250 a year of a small shaft that drives the last reducer in a robot's wrist. Positions are from the front face of its front bearing.

- Front bearing: 6 × 13 × 5 mm, at 0 to 5 mm.
- Screw heads ring the shaft from 5 to 8 mm, leaving 16 mm diameter free.
- Wave generator: bore 12 mm with a flat 5 mm from the axis, at 22.6 to 29.1 mm. It needs a stop on its front side; a loose sleeve of 8.1 mm bore holds it from behind.
- Mitre gear: 8 mm bore from 50.8 to 68.6 mm, with a 3 mm cross pin at 65.1 mm, reamed at assembly.
- Rear bearing: 8 × 19 × 6 mm, at 68.6 to 74.6 mm.
- Torque 1.3 N m at peak, reversing, at 4,400 rpm.
- Everything but the front bearing is fitted from the rear. Runs in grease.

Since the parts go on from the rear, the diameters step down that way: a 14.8 mm collar, an 11.98 mm seat for the wave generator, then an 8 mm stem for sleeve, gear and bearing. The collar is the generator's stop. A milled flat on the seat turns the generator without a key.

The front journal is 6 mm and carries no torque. Between it and the collar the shaft is 8 mm, well inside the ring of screw heads. Both bearing seats are about 0.012 mm oversize, so the inner rings cannot creep.

The weakest section is the 8 mm stem at its 3 mm pin hole. There 1.3 N m gives roughly 1,300 / 68 = 19 MPa in shear, so the neighbours' bores set the sizes, not strength. 42CrMo4 stands the reversing load at the pin hole and needs no hardening. All seats are turned on one axis.

CAD program (FreeCAD, mm):

```python
"""Input shaft."""

import math
import FreeCAD as App
import Part
from FreeCAD import Vector

PRESS = 0.012
LEAD_IN = 0.5
BEARINGS = {"686": (6, 13, 5), "698": (8, 19, 6)}  # bore, outside and width; this shaft runs in a 686 and a 698
CROSS_PIN_AT = 22.5
WAVE_6 = dict(foot=-40, generator=(-20, -13.5), boss=2.4)  # its heights run rearward
DRUM_CAP = dict(spigot=26)  # the cap that holds the rear bearing; its spigot begins level with the bearing's front face


def broken(points):
    """The corners of a half section (radius, z); a third number chamfers that corner."""
    out = []
    for a, b, c in zip([points[-1], *points], points, [*points[1:], points[0]]):
        out += [tuple(p + (q - p) * b[2] / math.dist(b[:2], n[:2]) for p, q in zip(b[:2], n[:2])) for n in (a, c)] if len(b) > 2 else [b]
    return out


def half_section(points):
    corners = [Vector(r, 0, z) for r, z in broken(points)]
    return Part.Face(Part.makePolygon([*corners, corners[0]]))


def journal(number, over=PRESS):
    """The radius of a seat in a bearing: PRESS over the bore, on diameter, unless another oversize is given."""
    return (BEARINGS[number][0] + over) / 2


def cross_pin_hole(d, radius, z):
    return Part.makeCylinder(d / 2, 2 * radius + 2, Vector(radius + 1, 0, z), Vector(-1, 0, 0))


GENERATOR_BORE, GENERATOR_FLAT = 12, 5


def generator_flat(wave):
    start, end = wave["generator"]
    return Part.makeBox(4, 18, end - start, Vector(GENERATOR_FLAT - 0.01, -9, start))


PILOT_BEARING = WAVE_6["foot"] + WAVE_6["boss"] - BEARINGS["686"][2]


def input_shaft_section():
    """Z runs rearward, and its zero lies 42.6 mm behind the front face of the front bearing.
    From the front: the front bearing's journal, the collar and seat of the wave generator, and the stem for the mitre gear and the rear bearing."""
    start, end = WAVE_6["generator"]
    seat, stem = GENERATOR_BORE / 2 - 0.01, journal("698")
    nose, top = WAVE_6["foot"] + WAVE_6["boss"], DRUM_CAP["spigot"] + BEARINGS["698"][2]
    return [(0, PILOT_BEARING), (journal("686"), PILOT_BEARING, LEAD_IN), (journal("686"), nose), (4, nose), (4, start - 2), (7.4, start - 2), (7.4, start), (seat, start), (seat, end, 0.4), (stem, end),
            (stem, top, LEAD_IN), (0, top)]


section = input_shaft_section()
cross_hole = cross_pin_hole(3, journal("698"), CROSS_PIN_AT)

piece = half_section(section).revolve(Vector(0, 0, 0), Vector(0, 0, 1), 360)
piece = piece.cut(generator_flat(WAVE_6))
piece = piece.cut(cross_hole)

result = piece.removeSplitter()
Part.show(result)
```
